Each pipette channel needs a body that holds the piston's seal and leads its air into the tip. Heights count from the end inside the tip.

- Tip: stop shoulder of 2.3 mm bore at 0, sealing band of 3.11 mm bore at 2.2, mouth of 3.28 mm bore at 5.4. Loading presses 10 N on the end. All twelve tips must come off with under 25 N.
- Stripper: a sleeve of 3.68 mm bore slides along the part below 17 mm.
- Frame: a hole 4.3 mm wide at 18.5 and 4.58 mm at 32, then a slot 7 mm deep, up to 40. Pitch 9 mm.
- Piston: 1.5 mm, its end comes down to 17.3.
- Seal: a ring 4.4 mm across and 2.5 mm high, bottom at 34. A retainer squeezes it to 2 mm with a 4.48 mm plug. The retainer's flange lies at 39, and its two barbs, 6 mm apart, catch at 33.3.

Labs clean it with ethanol. 60,000 a year.

The seal stands still and the piston slides through it, so the bore only has to clear the piston. It does so by 0.3 mm a side at the top and 0.13 mm at the piston's lowest point. That lets nozzle and seal cup be one moulding, which suits 60,000 a year. PEI is stiff, keeps its size and stands ethanol.

The nozzle is 3.15 mm at the band, a press of 0.04 mm. The mould must hold it to ±0.01 mm, since a harder press makes the tips harder to push off. Higher up it widens to 3.26 mm and steadies the tip's mouth. The 10 N bears on the end face outside the shoulder's 2.3 mm bore: 10 / 2.0 = 5 MPa.

The narrow air passage is 16 mm long and about 1.1 mm wide. A single core pin that slender would bend, so two pins meet 10 mm up. The upper one is 0.11 mm larger in radius there, so a small offset doesn't choke the passage.

The cup is 6.8 mm across, to fit the slot, with a pocket 5 mm deep for seal and plug. A ledge under it takes the barbs.

CAD program (FreeCAD, mm):

```python
"""Cylinder."""

import FreeCAD as App
import Part
from FreeCAD import Vector

TIP_SEAT = 6
TIP_BAND = 2.2
NOZZLE_D = 3.15
NOZZLE_L = 18.5
CUP_Z = 32
SEAL_Z = 34
CYLINDER_L = 39
CUP_R = 3.4
POCKET_R = 2.3
PINS_MEET = 10
BARB_R = 3
BARB_Z = 33.3


def turned(*points):
    """An outline of (r, z) points, turned about Z."""
    outline = [Vector(r, 0, z) for r, z in points]
    face = Part.Face(Part.makePolygon(outline + outline[:1]))
    return face.revolve(Vector(0, 0, 0), Vector(0, 0, 1), 360)


nozzle = [(1.4, 0), (1.51, 0.3), (NOZZLE_D / 2, TIP_BAND), (1.63, TIP_SEAT - 1), (1.75, NOZZLE_L - 0.4)]  # it seals at the band and steadies the tip's mouth
cup = [(2.24, CUP_Z), (BARB_R - 0.12, CUP_Z), (BARB_R - 0.1, BARB_Z), (CUP_R - 0.06, BARB_Z), (CUP_R, CYLINDER_L), (POCKET_R, CYLINDER_L), (POCKET_R, SEAL_Z)]

result = turned((0.56, 0), *nozzle, (2.1, NOZZLE_L), *cup, (1.05, SEAL_Z), (0.88, NOZZLE_L - 1.2), (0.66, NOZZLE_L - 2.2), (0.58, PINS_MEET), (0.47, PINS_MEET))
Part.show(result)
```
